Inside the end fitting of a flexible shaft, the turning core can float lengthwise. Something has to stop it at the outer end of that float without wearing the steel fitting.

- Seat in the fitting: 21.0 mm bore, 3 mm deep, ending at a shoulder with a 14 mm hole.
- The core's steel collar, 20 mm in diameter, runs against the part's face, level with the seat's mouth.
- Behind the collar the core is 12 mm thick. It passes through the part, and is threaded in blind at assembly.
- 1500 rpm, both ways; up to 100 N, in short spells at the end of the float.
- The casing's grease reaches it. No service.
- 300 a year.

Steel on steel would score here, so the stop is a phosphor bronze ring running in the casing's grease. It is turned from bar.

The outside is 21.05 mm, a press fit of 0.05 mm in the seat, so it can't turn with the collar. A 0.3 mm chamfer on the back leads it in. At 3 mm thick it fills the seat.

The bore is 14 mm, level with the hole behind it, and leaves the 12 mm core 1 mm all round. Its front edge is countersunk to 15 mm, which guides the core in when nobody can see it.

The collar therefore bears from 15 to 20 mm, on 137 mm². 100 N gives 0.73 MPa, and the mean rubbing speed is 157 x 0.00875 = 1.4 m/s. Greased bronze stands that for short spells, which is all it gets.

The model, in build123d:

```python
"""Thrust washer. Ends the core's float; it runs in the casing's grease, and its countersink leads the core in."""

from build123d import *

CORE_WAY = 14
THRUST_D = 21.05
THRUST_T = 3


def half_section(*points):
    """Half section of a round piece from (diameter, z) corners."""
    with BuildSketch(Plane.XZ) as section:
        with BuildLine():
            Polyline(*[(d / 2, z) for d, z in points], close=True)
        make_face()
    return section.sketch


with BuildPart() as washer:
    revolve(half_section((CORE_WAY + 1, 0), (THRUST_D, 0), (THRUST_D, THRUST_T - 0.3), (THRUST_D - 0.6, THRUST_T), (CORE_WAY, THRUST_T), (CORE_WAY, 0.5)))

result = washer.part
```
